- Tells a router's control that the cutting head has reached the end of its travel along a beam. One stands at each end.
- The head carries an inductive switch, 12 in diameter, with 4 mm range, facing down.
- Datum: the beam's upper rear corner, taken as sharp. The real corner has a 19 radius.
- The switch's axis passes 58.2 behind the rear face. Its face is 55.4 above the top face.
- The target's edge must lie 6 beyond the switch's axis at the end of travel. The switch must still be covered 30 beyond the end, when the buffer is spent.
- The head passes at up to 40 m/min; there is no contact. The beam is mild steel.
- Dust and chips. 120 a year.

An inductive switch sees steel best, and the beam is there to weld to, so a sawn length of S235 angle does the whole job without a bend or a hole.

The section is 63.5 x 88.9 x 12.7. Its short leg reaches back from the beam, which puts the upright leg between 50.8 and 63.5 behind the face, almost centred under the switch and as wide as its 12 mm nose.

The upright leg ends 2 below the switch, half its range. Measured down from there, 88.9 puts the foot between 22.8 and 35.5 below the beam's top, just under the rounded corner and on flat metal. A 76.2 leg would land the foot on the curve.

The length is 38.1. With the edge at 6, metal reaches 44 beyond the end of travel. At 30 the whole nose is still covered, with 8 to spare.

The part in CadQuery (millimetres):

```python
"""X flag.

The origin is the angle's outer heel, at the middle of its length: 63.5 behind the beam's rear face and 35.5 below its top.
X runs along the beam, Y forward to its rear face, and Z up.
"""

import cadquery as cq

X_FLAG_L = 38.1
X_FLAG = (63.5, 88.9, 12.7)

w, h, t = X_FLAG
flag = (
    cq.Workplane("YZ")
    .polyline([(0, 0), (w, 0), (w, t), (t, t), (t, h), (0, h)])
    .close()
    .extrude(X_FLAG_L / 2, both=True)
)

result = flag
```
